When a breaker's test button turns the trip shaft by about 7°, a small arm on that shaft must let go of the main latch, whose 3 mm thick tail presses straight back with 64 N. The arm sits on a 6.2 mm square, 3 mm long, between a shoulder and a loose sleeve; from the shaft's axis the tail's rear edge is 16.5 mm behind, it ends 0.5 mm below and runs upward from there, and the front cover's inside is 6.9 mm in front. A return spring of about 3 N pulls from a point 3.8 mm above and 13.7 mm behind, 5 mm to the right of the arm's middle, and the button, which acts 27 mm from the axis, may need at most 20 N with greased faces at a friction of about 0.15; 50,000 a year are needed, for use at -5 to +40 °C.

A light trip under a 64 N load is the whole task. I put the ledge almost straight behind the shaft, so the tail's force passes within 1 mm of the axis and hardly turns it. What the button must overcome is mainly friction: 64 x 0.15 x 16.5 / 27, or about 6 N.

The tail rests on 1.45 mm of ledge. At a radius of 16.5 mm that is cleared after 5°, inside the 7° available.

The part is blanked from 3 mm C45, then hardened and tumbled, as the ledge's edge must stay smooth. A square punch makes the 6.16 mm hole, a light push fit on the shaft that drives without play. About 3 mm of steel surrounds it, and the body stops 6.2 mm in front of the axis, 0.7 mm short of the cover. As the shaft turns by 7°, the body's lower front shoulder swings out to 6.65 mm, which leaves 0.25 mm.

An ear below the shaft has a 2 mm hole, 8.5 mm out, for a pressed pin. The spring pulls there, and turns the ledge back under the tail.

The part in build123d (millimetres):

```python
"""Secondary latch. The origin is on the shaft's axis at the arm's left face; x runs up, y to the front, z to the right."""

from build123d import *

TRIP_EYE = Vector(-8.5, -0.5)
EYE_PIN_D = 2
LEVER_T = 3
SHAFT_FLAT = 3.1
SECONDARY_LATCH = [(0.95, -16.5, 0.2), (-0.55, -16.5, 0), (-0.55, -8.5, 2), (6.5, -5, 4), (6.5, 6.2, 4), (-5, 6.2, 5), (-12, 2.5, 2.5),
                   (-12, -3.5, 2.5), (-5.2, -7.5, 2), (-5.2, -19.4, 2), (0.95, -19.4, 1)]


def plate(corners, thickness, holes=()):
    """A flat piece on z = 0, from its corners (x, y, radius) and holes (centre, diameter)."""
    with BuildPart() as part:
        with BuildSketch() as outline:
            Polygon(*[c[:2] for c in corners], align=None)
            for x, y, *r in corners:
                if any(r):
                    fillet(outline.vertices().sort_by_distance((x, y, 0))[0], r[0])
            for centre, d in holes:
                with Locations(centre):
                    Circle(d / 2, mode=Mode.SUBTRACT)
        extrude(amount=thickness, dir=(0, 0, 1))
    return part.part


with BuildPart() as latch:
    add(plate(SECONDARY_LATCH, LEVER_T, [(TRIP_EYE, EYE_PIN_D)]))
    with BuildSketch():  # keyed on the trip shaft's square
        RectangleRounded(2 * SHAFT_FLAT - 0.04, 2 * SHAFT_FLAT - 0.04, 0.6)
    extrude(amount=LEVER_T, mode=Mode.SUBTRACT)

result = latch.part
```
